A robot arm's carriage runs on two profile rails along a welded steel base. This part lies between the base and the rail that sets the carriage's direction; the other rail is aligned to it.

- Below: the top of a 40 mm wide box tube, 4 mm wall, its corners rounded to 6 mm, which may be out of true by about a millimetre after welding. It has 8 mm holes on its centreline, under the rail's screws.
- Above: a rail 860 long and 15 wide, centred on the tube, its underside 8 mm above the tube. 14 M4 screws at 60 mm pitch, the first 40 mm from the end.
- The rail must be straight sideways as well as in height, and must come back to the same line after a replacement.
- The running blocks pass 4.3 mm above the rail's underside.
- Load: up to 2.5 kN downward, through two blocks.
- 200 a year.

Strength settles nothing here: 2.5 kN over two blocks 61 mm long on a 15 mm rail is about 1.4 MPa. Straightness does. No pad made beforehand stays true once it is welded to a tube, so I weld on plain S235 flat bar, 25 x 10, and mill it afterwards. Taking the seat down to 8 mm leaves 2 mm of stock to absorb the distortion.

The cutter stops 7.5 mm from the centreline and leaves a strip 5 mm wide standing along one side. That is the shoulder. The rail is pushed against it and screwed down, so a new rail finds the old line. At 2 mm high it stays 2.3 mm below the blocks.

The 14 M4 holes are drilled and tapped right through after milling; drill and tap run out into the tube's 8 mm holes. The 25 mm width leaves 7.5 mm of tube on each side, of which 1.5 mm is flat and the rest is the corner's round. That is enough for a 3 mm fillet weld: at its outer edge the round has dropped only 0.2 mm.

The model, in build123d:

```python
"""Rail pad. Its rail is the datum: it is pushed against the shoulder that the cutter leaves."""

import functools
import math
from dataclasses import dataclass
from types import SimpleNamespace as Sizes
from build123d import *

PITCH = {3: 0.5, 4: 0.7, 5: 0.8, 6: 1, 8: 1.25, 10: 1.5, 12: 1.75, 16: 1.5, 22: 1.5}
DOWN = (0, 0, -1)
CASTER_H = 102  # the tube's top above the floor; the pad is drawn with that top at z = 0
PAD = Sizes(t=8, stock=10)  # the rails sit on pads, which are milled from one zero after the base's last weld
RAIL_PAD_W = 25
GUIDE = Sizes(length=860, w=15, h=28, pitch=60, count=14, block_w=34, block_l=61, holes=26, thread=5, block_y=52, z=CASTER_H + PAD.t)  # size 15 profile rail


@dataclass
class Drilled:
    """A hole: where it starts, the way it runs, the drill's size, and what follows the drill."""

    at: tuple
    along: tuple
    d: float
    depth: float
    tap: float = 0
    tap_depth: float = 0
    countersink: float = 0
    ream: float = 0
    pitch: float = 0


def tapped(at, along, size, depth, through=False, fine=0):
    pitch = fine or PITCH[size]
    core = math.ceil(round((size - pitch) * 10, 3)) / 10
    return Drilled(at, along, core, depth + (4.5 if through else 3) * pitch, size, depth + 2.5 * pitch * through, pitch=pitch)


def outline(points, plane=Plane.XZ):
    """A closed sketch through the points; a third number rounds that corner."""
    with BuildSketch(plane) as sketch:
        twice_area = sum(a[0] * b[1] - a[1] * b[0] for a, b in zip(points, [*points[1:], points[0]]))
        Polygon(*[p[:2] for p in (points if twice_area > 0 else points[::-1])], align=None)
        for x, y, r in [p for p in points if len(p) > 2]:
            fillet(sketch.vertices().sort_by_distance((x, y, 0))[0], r)
    return sketch.sketch


def turn(profile, mode=Mode.ADD):
    """Revolves an outside and an inside line, both with z rising, about Z."""
    outside, inside = profile
    revolve(outline([*outside, *inside[::-1]]), Axis.Z, mode=mode)


@functools.cache
def drill_body(d, depth, tap, tap_depth, countersink, ream):
    mouth = (tap or ream or d) / 2
    side = [(countersink / 2 + 1.2, -1.2), (mouth, countersink / 2 - mouth)] if countersink else [(mouth, -0.5)]
    side += [(mouth, tap_depth), (d / 2, tap_depth)] if tap else [(mouth, depth - 0.5), (d / 2, depth - 0.5)] if ream else []
    with BuildPart(mode=Mode.PRIVATE) as body:
        turn(([*side, (d / 2, depth)], [(0, side[0][1]), (0, depth + 0.3 * d)]))
    return body.part


def drill(holes):
    add([Plane(h.at, z_dir=h.along) * drill_body(h.d, h.depth, h.tap, h.tap_depth, h.countersink, h.ream) for h in holes], mode=Mode.SUBTRACT)


GUIDE_SCREW_YS = [(k - (GUIDE.count - 1) / 2) * GUIDE.pitch for k in range(GUIDE.count)]


def rail_pad_holes():
    return [tapped((0, y, PAD.t), DOWN, 4, PAD.t, True) for y in GUIDE_SCREW_YS]


x, shoulder = RAIL_PAD_W / 2, GUIDE.w / 2
with BuildPart() as part:
    extrude(outline([(-x, 0), (x, 0), (x, PAD.stock), (shoulder, PAD.stock), (shoulder, PAD.t), (-x, PAD.t)]), GUIDE.length / 2, both=True)
    drill(rail_pad_holes())

result = part.part
```
